Wheels on sprung arms press a board down in a trimming machine. Each arm hangs under a cross beam, and this part joins the two.

The beam's underside is flat, with an 8 mm wall and two M8 threads 84 mm apart, along the beam. The arm is a folded channel, 57 mm wide, which crosses the beam at right angles midway between the threads. Between arm and beam there must be room for M6 cap screw heads, 6 mm high, and for a 4 mm air hose whose axis runs 12 mm above the arm's top.

The wheels push up with 171 N, 167 mm along the arm from the threads. An arm has to come off from below without disturbing its neighbours. 33 a year.

The hose sets the thickness. Its upper side lies 14 mm above the arm, so a 16 mm plate leaves 2 mm under the beam, and the screw heads fit as well.

The plate is 110 mm long with 9 mm holes 84 mm apart. The arm's edge lies 28.5 mm from the middle, so a 13 mm screw head at 42 mm has 7 mm for the key. Along the arm it is 44 mm wide. The wheels tilt it with 171 x 0.167 = 29 N m, and over half that width the two screws share 1.3 kN, little for M8.

S235, laser-cut and welded on the arm's top. No machining is needed, since the wheels follow the board anyway.

CAD program (build123d, mm):

```python
"""Arm hanger."""

from build123d import *

CLEAR = {4: 4.5, 5: 5.5, 6: 6.6, 8: 9, 10: 11, 12: 13.5}
HEAVY = 16
HANGER = (44, 110)
HANGER_BOLT_Y = 42
RIGHT = (1, 0, 0)
BACK = (0, 1, 0)
UP = (0, 0, 1)
ON_BASE = (Align.CENTER, Align.CENTER, Align.MIN)


def facing(at, way, x=None):
    """A place whose z points along way."""
    return Location(Plane(at, x_dir=x or (BACK if abs(way[0]) > 0.9 else RIGHT), z_dir=way))


def rect(x0, y0, x1, y1):
    return [(x0, y0), (x1, y0), (x1, y1), (x0, y1)]


def centred(w, h):
    return rect(-w / 2, -h / 2, w / 2, h / 2)


def blank(corners, thick, radius=0, z=0, mode=Mode.ADD):
    """An outline, extruded upward from z."""
    with BuildSketch(Plane.XY.offset(z)) as outline:
        with BuildLine():
            Polyline(corners, close=True)
        make_face()
        if radius:
            fillet(outline.vertices(), radius)
    extrude(outline.sketch, thick, dir=UP, mode=mode)


def drill(points, way, d, depth):
    """Holes that start at the points and run along way."""
    with Locations([facing(p, way) for p in points]):
        Cylinder(d / 2, depth, align=ON_BASE, mode=Mode.SUBTRACT)


def pierce(points, d, thick):
    """Holes through a plate that lies on z = 0."""
    drill([(x, y, 0) for x, y in points], UP, d, thick)


with BuildPart() as hanger:
    blank(centred(*HANGER), HEAVY, 3)
    pierce([(0, -HANGER_BOLT_Y), (0, HANGER_BOLT_Y)], CLEAR[8], HEAVY)

result = hanger.part
```
